- First gear on the motors that bend a robot hand's finger joints.
- Motor shaft: knurled, 2.015 mm over the knurl. Up to 6 mN m at peak and 13,700 rpm, both ways.
- Mating gears: bronze, module 0.3, 20°, profile shift -0.3. One has 26 teeth at 5.7 mm centre distance, the other 20 teeth at 4.8 mm. The same part serves both.
- Fitted to the motor first, then passed with it through a 4.8 mm hole.
- The mating gears run in a pocket with 1.3 mm between its floor and a cover; they are 1 mm wide and start 0.15 mm above the floor. At the motor shaft the 4.8 mm hole takes the floor away: there the motor's face lies 3.5 mm below the cover.
- PTFE grease, indoor use.
- Yearly need: 3,000.

Both centre distances give 12 teeth at module 0.3. With so few, a plain profile would be undercut, so I shift it by +0.3, which also matches the mating gears' -0.3 and keeps the centres.

The shift thickens the rim as well. The root radius is 1.8 - 0.95 x 0.3 = 1.52 mm, which leaves 0.5 mm round the 2 mm bore. The tips are 4.4 mm across and pass the 4.8 mm hole.

At 6 mN m the teeth carry 6 / 1.8 = 3.3 N. Over 1 mm of width that is about 3.3 / (1 x 0.3 x 0.25) = 44 MPa. Strength is no problem; wear is, because this gear turns fastest. I make it of 42CrMo4, turned and hobbed, to run against bronze.

A plain bore pressed on the knurl needs no hub. Towards the motor there would be 3.5 - 1.3 + 0.15 = 2.35 mm of height for one, but 6 mN m puts only 6 / 1 = 6 N on the knurl, at its radius of 1 mm.

The part in build123d (millimetres):

```python
"""Pinion."""

from math import acos, cos, degrees, pi, radians, sin, tan
from build123d import *

GEAR_W = 1
MODULE, PINION_Z, WHEEL_Z, IDLER_Z, END_IDLER_Z = 0.3, 12, 36, 26, 20
BACKLASH, SHIFT = 0.1, {PINION_Z: 0.3, WHEEL_Z: 0.3, IDLER_Z: -0.3, END_IDLER_Z: -0.3}  # in modules
SHAFT_D = 2


def polar(r, angle):
    return r * cos(radians(angle)), r * sin(radians(angle))


def gear_outline(module, teeth):
    """Involute spur gear, 20 degrees, with a tooth on +X."""
    pitch, shift = module * teeth / 2, SHIFT.get(teeth, 0)
    base, root, tip = pitch * cos(radians(20)), pitch + (shift - 1.25) * module, pitch + (shift + 1) * module
    roll = lambda r: tan(acos(base / r)) - acos(base / r)
    half = lambda r: degrees((pi / 2 + 2 * shift * tan(radians(20)) - BACKLASH) / teeth + roll(pitch) - roll(max(r, base)))
    start = base if base > root + 0.2 * module else root
    with BuildSketch(mode=Mode.PRIVATE) as outline:
        with BuildLine():
            for k in range(teeth):
                point = lambda r, side, k=k: polar(r, 360 * k / teeth + side * half(r))
                for side in (-1, 1):
                    ThreePointArc(point(start, side), point(pitch, side), point(tip, side))
                    if start > root:
                        Line(point(root, side), point(start, side))
                Line(point(tip, -1), point(tip, 1))
                Line(point(root, 1), point(root, -1, k + 1))
        make_face()
    return outline.sketch


teeth = PINION_Z
bore = SHAFT_D

with BuildPart() as gear:
    extrude(gear_outline(MODULE, teeth), GEAR_W)
    Hole(bore / 2)

result = gear.part
```
